Keep a thin ball bearing in its plastic housing. The bearing carries a robot's turning neck.

Datum: the bearing's upper face, on its axis. The housing's top is level with it.

- The outer ring is 42 mm across. Only its face outside 39.6 mm may be touched; everything inside that turns or is shielded.
- The housing has three bores for 2.9 mm screws at radius 26.5, 120° apart.
- A gear wheel of 46 mm turns above, with its underside at 4.5 mm.
- Fixed lugs stand round the housing from radius 33 outward.

When someone pushes the robot's head with 100 N, 13 N m try to tip the bearing out of its seat, in any direction. The fit in the housing is light and only centres the ring. 3,000 a year, dry rooms.

A flat ring does it, since housing and bearing end at the same height. I laser-cut it from 1.5 mm DC01 steel, tumble it to take off the burr and plate it with zinc.

- The bore is 39.6 mm, so it covers 1.2 mm of the outer ring's face and nothing that turns.
- The outside is 62 mm. That leaves 2.9 mm of steel beyond the three 3.2 mm holes and 2 mm to the lugs.
- Its top lies 3 mm under the gear.

The tipping load is the open point. Across the ring, 13 N m / 0.041 m is about 320 N at one edge. The housing's bore shares some of it, but I can't put a number on how much. A push between two screws is the worst direction, and the thickness has to prove itself there on a test rig.

The part in CadQuery (millimetres):

```python
"""Outer retainer."""

import math
import cadquery as cq

CLEAR = 3.2
SHEET = 1.5
PAN_OUTER_LAND = 39.6
RETAINER_SCREW_R, RETAINER_D = 26.5, 62


def sin(angle):
    return math.sin(math.radians(angle))


def cos(angle):
    return math.cos(math.radians(angle))


def ring_of(radius, angles):
    return [(radius * cos(a), radius * sin(a)) for a in angles]


RETAINER_SCREWS = ring_of(RETAINER_SCREW_R, (90, 210, 330))

retainer = (
    cq.Workplane("XY")
    .circle(RETAINER_D / 2)
    .circle(PAN_OUTER_LAND / 2)
    .pushPoints(RETAINER_SCREWS)
    .circle(CLEAR / 2)
    .extrude(SHEET)
)

result = retainer
```
